An 80 mm air cylinder in a tool changer is open towards the robot, and this piece closes it. It is clamped between the cylinder's body and a thick plate. Angles count from +x, seen from the tool.

- Body: rear face on a 125 mm spigot, 3 mm long, with an 84 × 1.5 O-ring.
- Plate: a 125 mm recess, 6.5 deep. The body must seat through this piece, and not on the recess's rim. A 22 × 2 O-ring seals round the centre.
- Six M8 screws pass on radius 50, every 60° from 0°, and a 9.96 mm pin at 30°.
- Six M5 countersunk screws, heads 11.2 mm, hold it on radius 53, every 60° from 15°. Their heads must lie below the plate-side face.
- A 14 mm flag passes through the centre.
- The piston's 44 mm hub stops on it with up to 3.2 kN. Air reaches 0.68 MPa.
- 500 a year.

The plate behind backs this cover over most of its face, so pressure and the piston's stop only squeeze it. Thickness comes from the joint and the screws.

With a 3 mm spigot and a 6.5 mm recess, anything over 3.5 mm seats before the rim does; 4 mm leaves a gap of 0.5. The countersinks, 11.6 mm wide, go 3.05 mm deep and leave a land of nearly 1 mm. In 3 mm sheet they would break through.

So it is a disc of 4 mm 6061-T6, laser-cut, with the screw holes drilled and countersunk on the mill. Both O-rings have their grooves in the neighbours, and the faces stay plain.

At 124 mm the disc drops freely into the recess, because the spigot does the centring. The other holes have room too: 9 mm for the M8 screws, 10.8 for the pin, and 16 for the flag, which leaves 1 mm all round and lets air through.

The model, in build123d:

```python
"""Rear cover."""

import math
from build123d import *

BOLT_R = 50
BOLTS = 6
BOLT_HOLE = 9
COVER_D, COVER_BORE, COVER_T = 124, 16, 4  # thick enough to leave a land under each countersink
COVER_SCREW_R = 53
COVER_SCREW_ANGLE = 15
COVER_HOLE = 5.5
COVER_SINK = 11.6
STEP_ANGLE = 30
STEP_HOLE = 10.8


def sin(angle):
    return math.sin(math.radians(angle))


def cos(angle):
    return math.cos(math.radians(angle))


def polar(r, angle, z=0):
    return (r * cos(angle), r * sin(angle), z)


UP = (Align.CENTER, Align.CENTER, Align.MIN)
FLIP = Rot(180, 0, 0)
BOLT_ANGLES = [k * 360 / BOLTS for k in range(BOLTS)]
COVER_ANGLES = [COVER_SCREW_ANGLE + a for a in BOLT_ANGLES]

with BuildPart() as cover:
    Cylinder(COVER_D / 2, COVER_T, align=UP)
    Hole(COVER_BORE / 2)
    with PolarLocations(BOLT_R, BOLTS):
        Hole(BOLT_HOLE / 2)
    with Locations(polar(BOLT_R, STEP_ANGLE)):
        Hole(STEP_HOLE / 2)
    with Locations([Pos(polar(COVER_SCREW_R, a)) * FLIP for a in COVER_ANGLES]):
        CounterSinkHole(COVER_HOLE / 2, COVER_SINK / 2, counter_sink_angle=90)

result = cover.part
```
